- Drives the hollow input of a strain wave reducer in a robot's elbow, from a motor beside it.
- Belt: 3 mm pitch, round teeth, 9 mm wide. The motor's pulley has 40 teeth and flanges; this one needs 60.
- Datum: the end face of the reducer's input. Input 42 mm outside, 29 mm bore, six M3 threads on a 35.5 mm circle.
- The belt's middle runs 13.5 mm beyond that face.
- A cable sleeve of 28 mm passes through the middle and must not be touched.
- Peak torque about 2.5 N m, speed up to 3,300 rpm, both directions.
- 300 a year; closed housing, some grease.

At 3,300 rpm the pulley has to run true, so it centres on the input's outside: a 3 mm skirt, bored 42.03 mm, slips over it. Everything that matters for running true is turned from 6061 bar, and the grooves are then milled.

The belt runs beyond the input's end, so the pulley is a cup. A 4 mm web is screwed to the face, and a recess 43 mm wide gives the six screw heads room and a tool a straight way in. The bore stays at 29 mm, like the input's, for the sleeve.

Sixty teeth give an outside of 56.5 mm. The peak puts 2.5 / 0.0286 = 87 N on the belt, which the 5.5 mm of metal under the grooves carries easily. The toothed face is 9.6 mm wide. It has no flanges, because those on the motor's pulley already guide the belt.

CAD program (CadQuery, mm):

```python
"""Reducer pulley 4."""

import math
import cadquery as cq

LEAD = 0.5  # lead-in chamfer of seats and spigots
BORED_PLAY = 0.03
CLEAR = {2.5: 2.9, 3: 3.4, 4: 4.5, 5: 5.5, 6: 6.6, 8: 9, 10: 11, 12: 13.5}
WAVE_BORE, WAVE_IN_D, WAVE_IN_PCD = 29, 42, 35.5
BELT_PITCH = 3
BELT_LAND = 0.38
BELT_LARGE, BELT_PLANE, BELT_HUB, BELT_RECESS = 60, 13.5, 50, 43
PULLEY_FACE, PULLEY_WEB, PULLEY_SKIRT, PULLEY_GROOVE = 9.6, 4, 3, (2, 1.28)
PULLEY_EASE = (2.5, 0.6)  # a wider, shallow cut rounds the tips of the teeth


def pitch_r(teeth):
    return teeth * BELT_PITCH / (2 * math.pi)


def fit(d):
    """The seat for a bought spigot, bored 0.03 mm over its size."""
    return d + BORED_PLAY


def groove_circles(teeth):
    """The diameter of each cut of a pulley's grooves, and the circle that its centres lie on."""
    return [(d, 2 * (pitch_r(teeth) - BELT_LAND - depth) + d) for d, depth in (PULLEY_GROOVE, PULLEY_EASE)]


r, pilot = pitch_r(BELT_LARGE) - BELT_LAND, fit(WAVE_IN_D) / 2
low, high = BELT_PLANE - PULLEY_FACE / 2, BELT_PLANE + PULLEY_FACE / 2

outside = [(BELT_HUB / 2, -PULLEY_SKIRT), (BELT_HUB / 2, low), (r, low), (r, high)]
inside = [
    (pilot + LEAD, -PULLEY_SKIRT),
    (pilot, LEAD - PULLEY_SKIRT),
    (pilot, 0),
    (WAVE_BORE / 2, 0),
    (WAVE_BORE / 2, PULLEY_WEB),
    (BELT_RECESS / 2, PULLEY_WEB),
    (BELT_RECESS / 2, high),
]
part = cq.Workplane("XZ").polyline(outside + inside[::-1]).close().revolve(360, (0, 0, 0), (0, 1, 0))

for d, circle in groove_circles(BELT_LARGE):
    grooves = (
        cq.Workplane("XY", origin=(0, 0, low))
        .polarArray(circle / 2, 0, 360, BELT_LARGE)
        .circle(d / 2)
        .extrude(PULLEY_FACE)
    )
    part = part.cut(grooves)

screws = cq.Workplane("XY").polarArray(WAVE_IN_PCD / 2, 0, 360, 6).circle(CLEAR[3] / 2).extrude(PULLEY_WEB)

result = part.cut(screws)
```
